Job: hold one front corner of a tilting camera plate at any angle the user sets. Datum: the rear pivot axis, with distances forward and up.

- The corner carries an M4 clamp screw with a 9 mm washer, 104 mm from the rear pivot. It starts level with the pivot and must rise through at least 35°.
- The screw clamps this part against a metal block with about 1,500 N. Two such corners must hold 5 N m.
- The part stands on the edge of a 4 mm deck whose top is 7 mm below the datum. The deck has a notch there, 21.3 mm wide and 4 mm deep, centred 89.5 mm forward. The deck extends at least 4.3 mm beyond the notch at each end. The notch's floor is in one plane with the block's face that this part is clamped against.
- An M3 screw enters the deck's edge at mid-thickness, in the middle of the notch.
- 6 mm is free below the deck, and at least 4 of it must stay free.
- Weight on this corner: 30 N.
- 400 a year.

The screw moves on a circle about the rear pivot, so its slot is an arc of 104 mm radius. It sweeps 40° and is 4.5 mm wide for M4, and its ends act as stops. Friction holds the angle. At 0.2 on one face a screw resists 300 N, or 31 N m about the pivot.

A flat part with a curved slot suits routing, and 4 mm carbon sheet fills the deck's notch flush.

The foot is a 21 mm tongue. Shoulders stand on the deck, and hooks 4 mm long reach under it with 0.3 mm of play. The M3 screw clamps the foot still within that play; should it loosen, the hooks limit lifting and rocking. The hooks go only 2 mm below the deck and leave 4 mm free.

The front edge follows the slot, which leaves a rim of 2.75 mm. Two round holes of 8 and 10 mm save a little mass.

CAD program (CadQuery, mm):

```python
"""Front stanchion. Its slot is an arc about the rear clamp screws.

X runs to the rear and Y up from the aircraft's feet; the rear pivot is at (-4.5, 57).
"""

import math
import cadquery as cq

SHEET = 4  # this part and the deck
PLAY = 0.3  # between the hooks and the deck's underside
LEAD_IN = 0.4
RELIEF_R = 1.2  # inside corners of the plates, for a 2 mm cutter
RELIEF_BITE = 0.1  # a relief goes this far past its corner
M3_CLEAR, M4_CLEAR = 3.2, 4.5
BOTTOM_Z = 12
BAY = 20
BAY_Z = BOTTOM_Z + SHEET
TOP_Z = BAY_Z + BAY
ROOF_Z = TOP_Z + SHEET
DECK_GAP = 6
DECK_Z = ROOF_Z + DECK_GAP
DECK_TOP = DECK_Z + SHEET
PIVOT_Y, PIVOT_Z, PIVOT_PITCH = -4.5, 57, 104
TILT_MAX = 40
SLOT_RIM = 5  # from a slot's centre line to the stanchion's edge
TONGUE_Z, HOOK_L = 44, 4  # underside of the tongue, 2 below the deck, and the length of its hooks
FRONT_FOOT_Y, FRONT_TONGUE_W, FRONT_HEEL_Y, FRONT_WAIST = -94, 21, -79, (-86, 88)
FRONT_HOLES = [(-94.5, 76, 8), (-94, 63, 10)]
REAR_FOOT_Y = PIVOT_Y
REAR_TONGUE_W = 14


def polar(centre, radius, angle):
    return centre[0] + radius * math.cos(math.radians(angle)), centre[1] + radius * math.sin(math.radians(angle))


def reliefs(corners, radius):
    """Centres of the round reliefs that clear inside corners (x, y, direction of the open side)."""
    return [polar((x, y), radius - RELIEF_BITE, way) for x, y, way in corners]


FEET = [(FRONT_FOOT_Y, FRONT_TONGUE_W), (REAR_FOOT_Y, REAR_TONGUE_W)]
FOOT_SCREW_Z = DECK_Z + SHEET / 2
REAR_PIVOT = (PIVOT_Y, PIVOT_Z)


def stanchion_foot(y, width):
    """Corners of the tongue that slides between the deck's ears and hooks under them, from front to rear."""
    half = [(width / 2 + HOOK_L, TONGUE_Z, 1), (width / 2 + HOOK_L, DECK_Z - PLAY, LEAD_IN), (width / 2, DECK_Z - PLAY, 0), (width / 2, DECK_TOP, 0)]
    return [(y - run, z, r) for run, z, r in reversed(half)] + [(y + run, z, r) for run, z, r in half]


def foot_reliefs(foot):
    return reliefs([(*foot[n][:2], way) for n, way in ((0, 225), (1, 135), (-2, 45), (-1, 315))], RELIEF_R)


def arc_slot(centre, radius, start, end, width):
    """Round-ended slot along an arc, from the angle start to the larger angle end."""
    inner, outer, middle = radius - width / 2, radius + width / 2, (start + end) / 2
    return (
        cq.Workplane("XY")
        .moveTo(*polar(centre, outer, start))
        .threePointArc(polar(centre, outer, middle), polar(centre, outer, end))
        .threePointArc(polar(polar(centre, radius, end), width / 2, end + 90), polar(centre, inner, end))
        .threePointArc(polar(centre, inner, middle), polar(centre, inner, start))
        .threePointArc(polar(polar(centre, radius, start), width / 2, start - 90), polar(centre, outer, start))
        .close()
        .extrude(SHEET)
    )


rim = PIVOT_PITCH + SLOT_RIM
top_angle = 180 - TILT_MAX
top = polar(REAR_PIVOT, PIVOT_PITCH, top_angle)
toe_angle = 180 + math.degrees(math.asin((PIVOT_Z - DECK_TOP) / rim))
foot = stanchion_foot(*FEET[0])
brow = polar(REAR_PIVOT, rim, top_angle)  # where the front edge meets the crown

outline = (
    cq.Workplane("XY")
    .moveTo(*brow)
    .threePointArc(polar(REAR_PIVOT, rim, (top_angle + toe_angle) / 2), polar(REAR_PIVOT, rim, toe_angle))
)
for y, z, _ in foot:
    outline = outline.lineTo(y, z)
stanchion = (
    outline.lineTo(FRONT_HEEL_Y, DECK_TOP)
    .threePointArc(FRONT_WAIST, polar(top, SLOT_RIM, -20))
    .threePointArc(polar(top, SLOT_RIM, (top_angle - 20) / 2), brow)
    .close()
    .extrude(SHEET)
)
for y, z, r in foot:
    if r:
        stanchion = stanchion.edges(cq.selectors.NearestToPointSelector((y, z, SHEET / 2))).fillet(r)

stanchion = stanchion.cut(arc_slot(REAR_PIVOT, PIVOT_PITCH, top_angle, 180, M4_CLEAR))
stanchion = stanchion.cut(cq.Workplane("XY").pushPoints(foot_reliefs(foot)).circle(RELIEF_R).extrude(SHEET))
for y, z, d in FRONT_HOLES + [(FRONT_FOOT_Y, FOOT_SCREW_Z, M3_CLEAR)]:
    stanchion = stanchion.cut(cq.Workplane("XY").center(y, z).circle(d / 2).extrude(SHEET))

result = stanchion
```
